Design the bottom plate of a robot pedestal. It spreads the column's load onto a steel deck and lets the pedestal be taken off. Datum: the middle of the deck's thread pattern, x toward the work.

- Deck: 12 mm plate, from x −605 to 550 and 345 mm to each side. M12 threads at x ±305, y ±225.
- Column: welded box, 520 long in x and 400 wide, wall 10 mm, centred at x −10.
- Cables rise through a 90 mm hole in the deck at x −175, y 0.
- Load: a 250 kg arm on top. When it runs into an end stop, the plate sees a moment of about 7 kN m in any direction.
- Screws must be reachable with the column in place.
- 100 a year.

Tipping sideways is the worst case, because the plate is narrower that way. The far pair of screws works 485 mm from the opposite edge: 7,000 / (2 × 0.485) = 7.2 kN each.

The screws stand up to 60 mm outside the column's corners, so a screw's pull bends the plate by up to 430 N m. Spread over a strip 120 mm wide, a 20 mm plate sees about 54 MPa. At 12 mm it would be 150 MPa, and the plate would bend 4.6 times as far.

The plate is S235, 680 × 520 mm, which leaves 35 mm from the screws' centres to the edges. It is plasma-cut, as suits a thick plain outline, and drilled in a jig for the 13.5 mm screw holes. All four lie outside the column, so a key reaches them from above. A 90 mm hole at x −175 continues the deck's cable way into the column.

CAD program (FreeCAD, mm):

```python
"""Pedestal foot."""

import FreeCAD as App
import Part
from FreeCAD import Vector

CLEAR = {3: 3.4, 4: 4.5, 5: 5.5, 6: 6.6, 8: 9, 10: 11, 12: 13.5, 16: 17.5}  # ISO 273, medium
PEDESTAL_X = -1705
PEDESTAL_PLATE = (680, 520)
PEDESTAL_FOOT = 20
PEDESTAL_BOLTS = [(u, v) for u in (-305, 305) for v in (-225, 225)]
CABLE_WAY = 90
CABLE_WAY_X = -1880


def studs(spots, diameter, height):
    """Cylinders that stand on the plane."""
    return [Part.makeCylinder(diameter / 2, height, Vector(u, v, 0)) for u, v in spots]


def centred(width, height, thickness, radius):
    box = Part.makeBox(width, height, thickness, Vector(-width / 2, -height / 2, 0))
    corners = [e for e in box.Edges if e.BoundBox.ZLength > thickness / 2]
    return box.makeFillet(radius, corners)


def plate(piece, thickness, *patterns):
    """A flat piece with groups of through holes (spots, diameter)."""
    for spots, diameter in patterns:
        piece = piece.cut(studs(spots, diameter, thickness))
    return piece


result = plate(
    centred(*PEDESTAL_PLATE, PEDESTAL_FOOT, 10),
    PEDESTAL_FOOT,
    (PEDESTAL_BOLTS, CLEAR[12]),
    ([(CABLE_WAY_X - PEDESTAL_X, 0)], CABLE_WAY),
)
Part.show(result)
```
